- The hollow grip of a hand-held pipe scanner needs a front end piece, which also holds the bush where thirteen leads enter.
- Datum: the middle of the grip's lower edge, seen from the front. The aluminium grip is 32 mm wide and 68 mm high, with a half-round top and lower corners of 2 mm radius. The hand slides over the joint.
- The bush is centred 34 mm up: 24.9 mm across, with a flange 28.9 mm across and 2 mm thick on the grip's side. The flange must press evenly on an O-ring in the grip's end.
- The grip's end is solid outside the O-ring, except for a screw's 7.5 mm access hole, 14 mm up. The cap must hide it.
- Loads: tugs on the leads, and knocks in falls.
- Outdoors, IP54, close to magnetic sensors. 100 a year.

A fall can land here, so the cap is a solid plate of 6061-T6, 5 mm thick, milled, tumbled and anodised. Its outline is exactly the grip's section, so the hand feels no step, and it covers the access hole below the bush.

The bush sits in a stepped bore: 25 mm right through, and 29 mm for the first 2 mm on the inner side. The flange lies in that step, flush with the cap's inner face, and 3 mm of metal behind it press it on the O-ring. The bush cannot be pulled out forwards. Beside the flange 1.5 mm of wall remain.

Five countersunk M3 screws hold the cap: two 4.5 mm above the lower edge, two 52 mm up and one near the crown. They surround the bush, so the O-ring is pressed evenly. Their heads sink into the plate, where they neither catch a glove nor take a knock.

The model, in build123d:

```python
"""Front cap. It lies on z = 0 to CAP_T, its outside up; x runs across the grip and y up it, and the middle of the grip's lower edge is at (0, GRIP_Z)."""

from build123d import *

GRIP_W = 32
GRIP_Z = 50
GRIP_H = 68
GRIP_R = 2
GRIP_TOP = GRIP_Z + GRIP_H
GRIP_SHOULDER = GRIP_TOP - GRIP_W / 2
PORT_Y = 9.5
PORT_IN = 4.5
CAP_T = 5
PORTS = (*[(y, z) for z in (GRIP_Z + PORT_IN, GRIP_SHOULDER) for y in (-PORT_Y, PORT_Y)], (0, GRIP_TOP - PORT_IN))
WINDOW_Z = 84
BUSH_D = 25
BUSH_FLANGE_D, BUSH_FLANGE_T = 29, 2  # the bush is bonded in the cap and the leads are potted in it; its flange presses on an O-ring in the case


def rod(d, start, end, at=(0, 0, 0), along=(0, 0, 1), mode=Mode.ADD):
    """A round feature between two distances along an axis."""
    with Locations(Plane(at, z_dir=along).offset(start)):
        Cylinder(d / 2, end - start, align=(Align.CENTER, Align.CENTER, Align.MIN), mode=mode)


def bore(d, start, end, at=(0, 0, 0), along=(0, 0, 1)):
    rod(d, start, end, at, along, Mode.SUBTRACT)


def taper(d0, d1, start, end, at=(0, 0, 0), along=(0, 0, 1), mode=Mode.SUBTRACT):
    """A countersink, lead-in or drill point."""
    with Locations(Plane(at, z_dir=along).offset(start)):
        Cone(d0 / 2, d1 / 2, end - start, align=(Align.CENTER, Align.CENTER, Align.MIN), mode=mode)


def hole(at, along, d, depth, **more):
    return {"at": list(at), "along": list(along), "d": d, "depth": depth, **more}


def drill(holes):
    """Holes as drill, tap, reamer and countersink leave them; exit is where one comes out and is countersunk again."""
    for h in holes:
        axis, d = (h["at"], h["along"]), h.get("ream", h["d"])
        bore(h["d"], 0, h["depth"], *axis)
        taper(h["d"], 0, h["depth"], h["depth"] + 0.3 * h["d"], *axis)
        if "ream" in h:
            bore(d, 0, h["depth"] - 0.5, *axis)
        if "tap" in h:
            bore(h["tap"], 0, h["tap_depth"], *axis)
        if "countersink" in h:
            sunk = (h["countersink"] - d + 0.2) / 2
            taper(h["countersink"], d - 0.2, 0, sunk, *axis)
            if "exit" in h:
                taper(d - 0.2, h["countersink"], h["exit"] - sunk, h["exit"], *axis)


def grip_outline(corner=GRIP_R):
    half = GRIP_W / 2
    with BuildSketch() as section:
        with BuildLine():
            Polyline((-half, GRIP_SHOULDER), (-half, GRIP_Z), (half, GRIP_Z), (half, GRIP_SHOULDER))
            ThreePointArc((half, GRIP_SHOULDER), (0, GRIP_TOP), (-half, GRIP_SHOULDER))
        make_face()
        if corner:
            fillet(section.vertices().group_by(Axis.Y)[0], corner)
    return section.sketch


CAP_HOLES = [hole((y, z, CAP_T), (0, 0, -1), 3.4, CAP_T + 1, countersink=6.8) for y, z in PORTS]

with BuildPart() as cap:
    extrude(grip_outline(), CAP_T, dir=(0, 0, 1))
    bore(BUSH_FLANGE_D, 0, BUSH_FLANGE_T, (0, WINDOW_Z, 0))
    bore(BUSH_D, 0, CAP_T, (0, WINDOW_Z, 0))
    drill(CAP_HOLES)

result = cap.part
```
